Design the runner that a drone stands on, one on each side, 40 a year. Datum: middle of the runner at ground level, x along it, y inboard, z up.

Two legs come down to it, each a flat strip of 17 x 4 mm, centred at x = ±63, y = 11. They end at z = 7 and have a 3.4 mm cross hole at z = 12. Seen from above, each strip is turned 28° from the y axis, so that its outboard edge points toward the runner's nearer end. The face on that end's side must stay free for a screwdriver.

Each leg brings up to 100 N down in a hard landing. The craft's centre of mass is at most 190 mm up, and it has to stand on a 25° slope, nose up or down. Expect gravel, grass and sun.

The slope sets the length. A centre of mass at 190 mm needs 190 x tan 25° = 89 mm of reach each way, and the feet give only 63 mm. I make the runner 236 mm long. Its flat sole reaches 114 mm, and the last 3.5 mm sweeps up so that the ends don't dig in.

The bar is 5 mm wide and 7 mm high. At each leg it widens into a shoe: a sole on which the strip stands, and a cheek 6 mm thick and 17 mm high on the side toward the runner's middle. The landing goes straight through the sole, at 100 N over 17 x 4 mm, or 1.5 MPa. The cross screw only keeps the leg in. Its lock nut sits in a hexagonal pocket, 3 mm deep, and can't turn.

PETG is tough enough for gravel and cheap to replace. The runner is printed solid on its sole, with a brim to hold the long ends down.

CAD program (build123d, mm):

```python
"""Runner. Lies along x, its shoes toward +y. A leg stands on each sole and is screwed flat against the cheek."""

from build123d import *

M3_CLEAR = 3.4
PLAY = 0.3  # between a printed piece and what goes into it
NUT_FLATS = 5.5
FOOT_X, FOOT_Y = 128, 63
LEG_SPLAY = 28  # each leg's turn from the y axis, seen from above
LEG_W = 17
LEG_T = 4
RUNNER_X = 139
RUNNER_L = 236
RUNNER_W = 5
RUNNER_H = 7
SHOE_H = 17
SHOE_T = 6
SHOE_SCREW_Z = 12
NUT_POCKET = 3
UP = (Align.CENTER, Align.CENTER, Align.MIN)
DOWN = (Align.CENTER, Align.CENTER, Align.MAX)

end, inset = RUNNER_L / 2, RUNNER_X - FOOT_X
with BuildPart() as runner:
    with BuildSketch(Plane.XZ):  # the ends sweep up
        Polygon((-end + RUNNER_H / 2, 0), (end - RUNNER_H / 2, 0), (end, RUNNER_H / 2), (end, RUNNER_H), (-end, RUNNER_H), (-end, RUNNER_H / 2), align=None)
    extrude(amount=RUNNER_W / 2, both=True)
    fillet(runner.faces().sort_by(Axis.Z)[-1].edges(), RUNNER_W / 4)
    for side in (1, -1):
        shoe = Pos(side * FOOT_Y, inset) * Rot(0, 0, side * LEG_SPLAY - 90)
        with Locations(shoe * Pos((inset - LEG_W / 2) / 2, -side * SHOE_T / 2)):
            Box(inset + LEG_W / 2, LEG_T + SHOE_T, RUNNER_H, align=UP)
        with Locations(shoe * Pos(0, -side * (LEG_T + SHOE_T) / 2)):
            Box(LEG_W, SHOE_T, SHOE_H, align=UP)
        back = Plane(shoe * Pos(0, -side * (LEG_T / 2 + SHOE_T), SHOE_SCREW_Z) * Rot(side * 90, 0, 0))
        with BuildSketch(back):
            RegularPolygon((NUT_FLATS + PLAY) / 2, 6, major_radius=False)
        extrude(amount=-NUT_POCKET, mode=Mode.SUBTRACT)
        with Locations(back):
            Cylinder(M3_CLEAR / 2, SHOE_T, align=DOWN, mode=Mode.SUBTRACT)

result = runner.part
```
